The robot's counterbalance is an oil cylinder with two gas accumulators beside it, all screwed into one block. We want a casing round them against knocks, dust and splashes. It carries no pressure and swings with the cylinder.

Everything is given from the cylinder's axis, as side and height.
- The casing stands between the block and an end plate, 295 mm apart. Both are 240 wide and 316 high. Their corners have a radius of 67 on the accumulators' side and 100 on the other.
- Cylinder: 80 across. Accumulators: 125 across, at 52 to the side and 91 up and down.
- Three M12 tie rods clamp plate, casing and block together: one on the accumulators' side at (104, 0), two on the other at (74, ±122).
- Near the block, the column's cheeks are 250 apart.

Expect oil mist and up to 55 °C. Plan for 1,000 a year.

The shape is the same along its whole length, and 1,000 casings are about 300 m of section a year. That suits an extrusion in 6063-T6, sawn to 295 mm and powder coated. A folded steel shell would need a seam, and separate guides for the tie rods.

- **Outline.** It follows the block and the end plate, so the three parts read as one drum.
- **Wall.** 3 mm. That leaves 1.5 mm above and below the accumulators and 2.5 mm beside them, so a thicker wall would soon touch.
- **Tie rods.** Three round channels, 30 mm outside with 13.5 mm holes, are part of the section. They guide the M12 rods and take the clamping force straight from plate to block, so the thin wall does not have to.
- **Ribs.** Four half-round ribs, 2.5 mm proud, run along each side. Over them the casing is 245 mm wide, which still passes between the cheeks.

The model, in build123d:

```python
"""Balance casing, drawn standing on its end.

From the cylinder's axis, x is the side, with the accumulators toward -x, and y is the height. z runs from the end plate to the block.
"""

import math
from build123d import *

DRUM_WIDTH = 240
DRUM_HEIGHT = 316
DRUM_CORNERS = (67, 100)
DRUM_END = -350
MANIFOLD_REAR = -55
TIE_SPOTS = [(-104, 0), (74, -122), (74, 122)]


def corners(width, height, *radius, x=0, y=0):
    return [(x + u * width / 2, y + v * height / 2, *radius) for u, v in ((-1, -1), (1, -1), (1, 1), (-1, 1))]


def inset(points, by):
    """An anticlockwise outline with its sides moved inward, and its corner radii to suit."""
    out = []
    for a, b, c in zip(points[-1:] + points[:-1], points, points[1:] + points[:1]):
        u, v = (Vector(b[:2]) - Vector(a[:2])).normalized(), (Vector(c[:2]) - Vector(b[:2])).normalized()
        p = Vector(b[:2]) + Vector(-u.Y - v.Y, u.X + v.X) * (by / (1 + u.dot(v)))
        out.append((p.X, p.Y, *(max(r - math.copysign(1, u.cross(v).Z) * by, 2) for r in b[2:])))
    return out


def blends(points):
    """Start, middle and end of the arc at each corner (x, y, radius); a corner (x, y) is one point."""
    out = []
    for a, b, c in zip(points[-1:] + points[:-1], points, points[1:] + points[:1]):
        p = Vector(b[:2])
        if len(b) < 3:
            out.append((p,))
            continue
        u, v = (Vector(a[:2]) - p).normalized(), (Vector(c[:2]) - p).normalized()
        half = math.acos(u.dot(v)) / 2
        leg = b[2] / math.tan(half)
        out.append((p + u * leg, p + (u + v).normalized() * (b[2] / math.sin(half) - b[2]), p + v * leg))
    return out


def outline(points):
    arcs, edges = blends(points), []
    for arc, following in zip(arcs, arcs[1:] + arcs[:1]):
        if len(arc) == 3:
            edges.append(Edge.make_three_point_arc(*arc))
        if (arc[-1] - following[0]).length > 1e-5:
            edges.append(Edge.make_line(arc[-1], following[0]))
    return Wire(edges)


CUT = Mode.SUBTRACT


def clear(screw):
    return {3: 3.4, 4: 4.5, 5: 5.5, 6: 6.6, 8: 9, 10: 11, 12: 13.5, 16: 17.5}[screw]


def hollow_section(points, wall, spots, lobe, hole):
    """The section of an extruded tube with a screw channel at each spot."""
    with BuildSketch() as section:
        add(Face(outline(points), [outline(inset(points, wall))]))
        with Locations(*spots):
            Circle(lobe / 2)
            Circle(hole / 2, mode=CUT)
    return section.sketch


DRUM = [(y, z, DRUM_CORNERS[y > 0]) for y, z in corners(DRUM_WIDTH, DRUM_HEIGHT)]
CASING_LENGTH = MANIFOLD_REAR - DRUM_END
CASING_RIB, CASING_RIB_PITCH = 2.5, 38


def casing_section():
    with BuildSketch() as section:
        add(hollow_section(DRUM, 3, TIE_SPOTS, 30, clear(12)))
        with GridLocations(DRUM_WIDTH, CASING_RIB_PITCH, 2, 4):
            Circle(CASING_RIB)
    return section.sketch


with BuildPart() as casing:
    extrude(casing_section(), amount=CASING_LENGTH, dir=(0, 0, 1))

result = casing.part
```
